- Closes the top of an electrical cabinet that rides on a welding carriage.
- The cabinet's shell is a U of 2 mm sheet, 700 mm wide and 350 mm deep outside, with an inner bend radius of 2 mm. The roof lies inside it, level with its upper edge.
- A flat door frame of 2 mm sheet joins it from below, near the open front.
- Nothing passes through the top: grinding dust and drips must stay out.
- Load: 500 N in the middle, from a fitter who leans on it or sets down a tool box.
- Permanent joint to shell and frame, powder-coated afterwards. 30 a year.

A 500 N load settles the thickness. If a strip 200 mm wide carries it across the 348 mm depth, the moment is 43.5 N m. In 4 mm plate that gives 82 MPa. In the shell's 2 mm sheet it would be 326 MPa, above the yield of S235, so a thin lid would need folded ribs or rims.

I use flat 4 mm plate without any fold. It is laser-cut to 696 by 348 mm, which fits inside the shell, and its two rear corners are rounded to 2 mm to follow the shell's bends. Its edge is thick enough to weld against the thin sheet all along. There are no holes, so there is nothing to seal. Powder coating follows the welding.

The part in build123d (millimetres):

```python
"""Cabinet roof."""

from types import SimpleNamespace as Sizes
from build123d import *

def grid(dx, dy, x=0, y=0):
    return [(x + i * dx / 2, y + j * dy / 2) for i in (-1, 1) for j in (-1, 1)]


CABINET = Sizes(x=135, y=1420, w=700, h=1220, d=350, t=2, end=4, feet=grid(560, 200, 0, -190), inlet=(150, -270), outlet=(195, 35), hinge=1, lock=720, sill=230)
STEEL = "mild steel S235"
PALE = "#b4b6b6 paint"
UP = Location()


def outline(corners, t, face=UP, mode=Mode.ADD):
    """A prism on corners (x, y), or (x, y, radius) where they are rounded."""
    with BuildSketch(Plane(face)) as sketch:
        Polygon(*[c[:2] for c in corners], align=None)
        for x, y, radius in (c for c in corners if len(c) == 3):
            fillet(sketch.vertices().sort_by_distance((x, y, 0))[0], radius)
    extrude(sketch.sketch, t, dir=Plane(face).z_dir, mode=mode)


def both_sides(half):
    """The corners of an outline that is symmetric about its y axis."""
    return [*half, *[(-c[0], *c[1:]) for c in reversed(half)]]


PIECES = {}


def title(make):
    words = [w.upper().replace("X", "x") if any(c.isdigit() for c in w) else w for w in make.__name__.split("_")[1:]]
    return " ".join([words[0].capitalize(), *words[1:]])


def listed(**entry):
    def enter(make):
        PIECES[title(make)] = entry if "bought" in entry else {"folder": make.__name__[5:], **entry}
        return make
    return enter


def made(material, finish):
    return listed(material=material, finish=finish)


def case_end(case):
    outline(both_sides([(case.w / 2 - case.t, -case.d), (case.w / 2 - case.t, -case.t, case.t)]), case.end)


@made(STEEL, PALE)
def make_cabinet_roof():
    with BuildPart() as p:
        case_end(CABINET)
    return p.part


result = make_cabinet_roof()
```
